- Last wheel and output shaft of a toy robot's shoulder drive. It drives the arm through a slip clutch.
- Datum: inner face of the gearbox lid, on the output axis; outward is plus.
- Driving pinion: 10 teeth, module 0.5, shift +0.3, 12 mm away, toothed from −5.3 to −0.3.
- Below: another pinion on the same axis, 6.3 mm across, ends at −4.9. A fixed 2 mm steel pin runs on to +0.8.
- Lid bore: 10.25 mm, from 0 to 2.4.
- Arm coupling: turns freely on the shaft, bore 8.25 mm, from 3.0 to 13.4.
- Clutch plate: must turn with the shaft and slide on it; hole 8.05 mm with flats 5.45 apart, from 13.4 to 16.0.
- Spring: 6.8 mm inside, 22 N, from 16 to 25. A washer with a 2.3 × 10 tapping screw holds it.
- Torque: 0.17 N m at the slip. Greased.
- 200,000 a year.

A centre distance of 12 mm with a 10-tooth pinion gives 38 teeth. Wheel and shaft are one acetal moulding, so no joint between them has to carry the torque.

At the slip the teeth carry 170 / 9.5 = 18 N. They are 4.6 mm wide, nearly the pinion's whole length. A ring recess round the hub leaves a 2.6 mm web, which avoids a thick lump that would sink and distort the teeth. A shallow recess underneath clears the pinion below by 0.2 mm.

The shaft steps down from 10 mm in the lid to 8 mm in the coupling and 6 mm inside the spring, so it draws straight from the mould. The coupling bears on the 10 mm shoulder, and the spring's 22 N therefore stay within the shaft and don't load the lid. Flats 5.2 mm apart drive the clutch plate. A blind bore runs on the steel pin, and a 1.8 mm pilot in the far end takes the screw.

CAD program (FreeCAD, mm):

```python
"""Output gear."""

import math

import FreeCAD as App
import Part
from FreeCAD import Vector

SIDES = LEFT, RIGHT = 1, -1  # the shaft's two flats, along the gear's x
DRAFT = math.tan(math.radians(1.5))
FINE_DRAFT = math.tan(math.radians(0.6))  # bosses, ribs and bores
PLAY = 0.25  # on the diameter of a moulded journal
SMALL_PILOT_D = 1.8


def polar(r, angle):
    return r * math.cos(math.radians(angle)), r * math.sin(math.radians(angle))


def frustum(start, d0, end, d1):
    """A round solid on the z axis, from one (level, diameter) to another."""
    foot, way = Vector(0, 0, start), Vector(0, 0, math.copysign(1, end - start))
    if abs(d1 - d0) < 1e-9:
        return Part.makeCylinder(d0 / 2, abs(end - start), foot, way)
    return Part.makeCone(d0 / 2, d1 / 2, abs(end - start), foot, way)


def post(start, end, d, draft=0):
    return frustum(start, d, end, d + 2 * draft * abs(end - start))


def bore(mouth, floor, d, lead=0.3, draft=FINE_DRAFT):
    """A hole with a lead-in at its mouth."""
    way = math.copysign(1, floor - mouth)
    neck = mouth + lead * way
    entry = frustum(mouth - 0.1 * way, d + 2 * lead + 0.2, neck, d)
    return entry.fuse(frustum(neck, d, floor, d - 2 * draft * abs(floor - mouth)))


MODULE, WHEEL_TEETH, SHIFT, BACKLASH = 0.5, 38, 0.3, 0.1
STAGES = 4
LAST_FACE = 2.4
LAYER = 2.6
END_PLAY = 0.2
FIRST_LAYER = 0.5
WIDE_FACE, OUTPUT_RECESS_D = 4.4, 14.5  # the shoulder's last stage bears the clutch's torque; its wheel is cored out round the hub
GEAR_PIN_D = 2
OUTPUT_HUB_D, OUTPUT_D, OUTPUT_FLATS, OUTPUT_STEM_D = 10, 8, 5.2, 6


def teeth(count, module, shift, z0, z1, backlash=BACKLASH):
    """Involute teeth, 20 degrees; the first one points along x."""
    r = module * count / 2
    base, tip, root = r * math.cos(math.radians(20)), r + module * (1 + shift), r - module * (1.25 - shift)
    foot = max(base, root)

    def involute(radius):
        a = math.acos(min(base / radius, 1))
        return math.tan(a) - a

    def half(radius):
        thickness = module * (math.pi / 2 + 2 * shift * math.tan(math.radians(20))) - backlash / 2
        return math.degrees(thickness / (2 * r) + involute(r) - involute(radius))

    def at(k, radius, side):
        return Vector(*polar(radius, 360 * k / count + side * half(radius)), z0)

    edges = []
    for k in range(count):
        rising = [at(k, x, -1) for x in (foot, 0.6 * foot + 0.4 * tip, tip)]
        falling = [at(k, x, 1) for x in (tip, 0.6 * foot + 0.4 * tip, foot)]
        if root < base:
            edges.append(Part.makeLine(at(k, root, -1), rising[0]))
        edges.append(Part.Arc(*rising).toShape())
        edges.append(Part.makeLine(rising[-1], falling[0]))
        edges.append(Part.Arc(*falling).toShape())
        if root < base:
            edges.append(Part.makeLine(falling[-1], at(k, root, 1)))
        edges.append(Part.makeLine(at(k, root, 1), at((k + 1) % count, root, -1)))
    return Part.Face(Part.Wire(edges)).extrude(Vector(0, 0, z1 - z0))


def flat(side, start, end):
    """The stock beside one of the shaft's flats, which leans inward toward the end."""
    near = OUTPUT_FLATS / 2
    outline = [(near, start), (9, start), (9, end), (near - FINE_DRAFT * (end - start), end)]
    points = [Vector(side * x, -9, z) for x, z in outline]
    return Part.Face(Part.makePolygon(points + points[:1])).extrude(Vector(0, 18, 0))


GEAR_FLOOR = 27
COUPLING_START = 43
FLANGE_END = 53.4
CLUTCH_THICK = 2.6
OUTPUT_END = 65


def along(u):
    return u - GEAR_FLOOR - (FIRST_LAYER + LAYER * (STAGES - 1))


def make_output_gear():
    """Wheel and shaft in one; the flats drive the clutch plate. z points outward, and the lid's inner face lies at z = 4.7."""
    hub, step, end = along(COUPLING_START), along(FLANGE_END + CLUTCH_THICK - 0.1), along(OUTPUT_END)
    collar = WIDE_FACE + 0.1
    lands = [(collar, hub, OUTPUT_HUB_D), (hub, step, OUTPUT_D), (step, end, OUTPUT_STEM_D)]

    gear = teeth(WHEEL_TEETH, MODULE, -SHIFT, -END_PLAY, WIDE_FACE)
    gear = gear.fuse(post(1, collar, OUTPUT_RECESS_D + 2)).removeSplitter()

    recess = post(collar, LAST_FACE, OUTPUT_RECESS_D, -DRAFT)
    gear = gear.cut(recess.cut(post(collar, LAST_FACE, OUTPUT_HUB_D, DRAFT)))

    for start, stop, d in lands:
        gear = gear.fuse(post(start, stop, d, -FINE_DRAFT))
    gear = gear.removeSplitter()

    for s in SIDES:
        gear = gear.cut(flat(s, along(FLANGE_END - 0.4), end + 1))

    gear = gear.cut(post(-1, 0, 7.5))
    gear = gear.cut(bore(0, 16, GEAR_PIN_D + PLAY))
    gear = gear.cut(bore(end, end - 11, SMALL_PILOT_D))
    return gear.removeSplitter()


result = make_output_gear()
Part.show(result)
```
